A lampshade's hollow neck turns 60° each way inside the end of an arm, and this part must supply the friction that holds it: the shade pulls with up to 0.17 N·m, and the joint should hold at least twice that but give way to a hand below 0.6 N·m. The greased steel journal is 6.7 mm in diameter and 21 mm long from its shoulder, the arm's bore round it is 8 mm, and a 2.5 mm screw in the arm passes through the space between them, 4 mm from the shoulder, and must keep this part from turning with the neck. The setting should last for years of daily use without adjustment; 3,000 a year.

Only 0.65 mm is free between journal and bore, so a split sleeve of 0.6 mm stainless spring strip fills it. Fitted, it is 7.9 mm outside, and it presses on the journal, not on the arm.

The strip is curled to sit 0.3 mm under the journal's diameter and springs open over it. The bending stress is 190,000 × 0.3 × (1/3.50 − 1/3.65), about 670 MPa, which suits hard 301 strip. I estimate a total pressure of 1,060 N. With 0.12 for greased steel that holds 0.12 × 1,060 × 0.00335 = 0.43 N·m, to be confirmed by test.

It wraps 320°, and the 40° gap lets it open. At 20 mm long it uses nearly the whole journal. A 2.6 mm hole opposite the gap takes the screw with little lost motion. The blank is laser cut, curled and drilled.

CAD program (CadQuery, mm):

```python
"""Friction bush. A split spring that grips the neck's journal; the arm's screw stands in its hole."""

import cadquery as cq

JOURNAL_D = 6.7
JOURNAL_FROM = 10
BUSH_T, BUSH_L, BUSH_WRAP, BUSH_HOLE = 0.6, 20, 320, 2.6
BUSH_AT = 14

bush = (
    cq.Workplane("XZ")
    .moveTo(JOURNAL_D / 2, 0)
    .rect(BUSH_T, BUSH_L, centered=False)
    .revolve(BUSH_WRAP, (0, 0, 0), (0, 1, 0))
    .rotate((0, 0, 0), (0, 0, 1), -BUSH_WRAP / 2)
)
screw_hole = (
    cq.Workplane("YZ")
    .center(0, BUSH_AT - JOURNAL_FROM)
    .circle(BUSH_HOLE / 2)
    .extrude(JOURNAL_D)
)

result = bush.cut(screw_hole)
```
